Sheets of this kind stack into the 21 mm long core of a servo motor's rotor, which carries two rows of eight magnets, the second row turned 7.5 degrees from the first to smooth the torque. The shaft's seat is 16.04 mm across with a groove 3 mm wide whose floor lies 6.8 mm from the axis; the magnets have an inner radius of 12.2 mm, leave 1 mm between neighbours and are only 1.1 mm thick at their edges. The core passes 2 N m at peak, turns at up to 6,600 rpm, and takes 504,000 sheets a year.

One sheet should serve both magnet rows, so that one die is enough. The eight ribs that locate the magnets sit 3.75 degrees off the driving nose. Half the core is stacked as stamped and half turned over, which puts the rows 7.5 degrees apart.

It is stamped from 0.5 mm M400-50A with bonding varnish and leaves the die as bonded packs, two to a rotor. Bore and outline are cut in one stroke, so they run true to each other.

The outline is 24.4 mm across. Ribs 0.9 mm wide leave 0.05 mm beside each magnet, and at 0.6 mm high they stay below the magnets' 1.1 mm edges. The 16 mm bore is pressed onto the shaft, 0.04 mm tight. The nose, 2.9 mm wide and 0.9 high, clears its groove and sets the angle. Two 1 mm holes at radius 9.6 show which side of a pack is up.

CAD program (OpenSCAD, mm):

```openscad
// Rotor lamination.

$fn = 192;

SHEET = 0.5;
PUNCH_RADIUS = 0.3;
POLES = 8;
ROW_OFFSET = 7.5;
CORE_D = 24.4;
CORE_BORE = 16;
CORE_RIB_WIDE = 0.9;
CORE_RIB_HIGH = 0.6;
NOSE_WIDE = 2.9;
NOSE_HIGH = 0.9;
MARK_D = 1;  // two holes, under the middle of a pole, tell the sides of a pack apart
MARK_R = 9.6;

function polar(radius, degrees) = radius * [cos(degrees), sin(degrees)];

module rounded_rectangle(size, r) {
    offset(r = r)
        square([size.x - 2 * r, size.y - 2 * r], center = true);
}

// The ribs lie half the row offset off the nose, so that the rear of the core's two packs, turned over, gives the offset.
module core_outline() {
    circle(d = CORE_D);
    for (i = [0 : POLES - 1])
        rotate(ROW_OFFSET / 2 + i * 360 / POLES)
            translate([CORE_D / 2, 0])
                rounded_rectangle([2 * CORE_RIB_HIGH, CORE_RIB_WIDE], 0.25);
}

module core_bore() {
    difference() {
        circle(d = CORE_BORE);
        translate([CORE_BORE / 2, 0])
            rounded_rectangle([2 * NOSE_HIGH, NOSE_WIDE], PUNCH_RADIUS);
    }
}

CORE_MARKS = [for (a = [90, 270]) polar(MARK_R, ROW_OFFSET / 2 + 180 / POLES + a)];

linear_extrude(SHEET)
    difference() {
        core_outline();
        core_bore();
        for (p = CORE_MARKS)
            translate(p)
                circle(d = MARK_D);
    }
```
